At the top of a lifting mast, three hydraulic hoses of 10 mm outside diameter turn from going up to coming down, and they need a wheel to run over. It turns on a fixed steel pin of 24.94 mm between lugs whose faces are 48 mm apart; the hoses lie side by side at 14 mm pitch, and rise and fall with their centres about 50 mm from the pin's axis. An 8 mm guard bar is fixed 60 mm above that axis, some 1.2 m of hose passes at each full lift in rain and dust, nobody will grease it, and 300 are needed a year.

Without grease I want a plastic that runs dry on steel and is kind to hose covers. PA6 does both, and turning it from rod needs no mould at 300 a year.

The wheel is 46 mm wide, which leaves 1 mm to each lug, and its 25.2 mm bore runs straight on the pin. Three grooves, 11 mm wide at 14 mm pitch, keep the hoses apart with 3 mm ribs. Their floor is 89 mm across, so a 10 mm hose bends at a radius of 49.5 mm and leaves in line with its run.

The rim is 104 mm across. That puts it 4 mm under the guard bar, too little for a slack hose to escape, while a seated hose still passes with 1.5 mm to spare.

The model, in build123d:

```python
"""Hose sheave."""

from build123d import *

PIN_D = 25
SHEAVE_WIDE = 46
SHEAVE_R = 50
GROOVE_PITCH = 14
HOSE_LANES = [GROOVE_PITCH * (k - 1) for k in range(3)]


def outline(*corners):
    """In a sketch: a polygon; a corner (x, y, r) is rounded."""
    Polygon(*[c[:2] for c in corners], align=None)
    for c in corners:
        if len(c) > 2:
            fillet(vertices().sort_by_distance((c[0], c[1], 0))[0], c[2])


def turned(*profile, mode=Mode.ADD):
    """A (radius, z) profile revolved about z."""
    with BuildSketch(Plane.XZ) as half:
        outline(*profile)
    revolve(half.sketch, Axis.Z, mode=mode)


groove = 11
lanes = HOSE_LANES

bore, half, root, rim = PIN_D / 2 + 0.1, SHEAVE_WIDE / 2, SHEAVE_R - groove / 2, SHEAVE_R + 2
grooves = [c for z in lanes for c in ((rim, z - groove / 2), (root, z - groove / 2), (root, z + groove / 2), (rim, z + groove / 2))]
with BuildPart() as p:
    turned((bore, 0.5 - half), (bore + 0.5, -half), (rim, -half), *grooves, (rim, half), (bore + 0.5, half), (bore, half - 0.5))

result = p.part
```
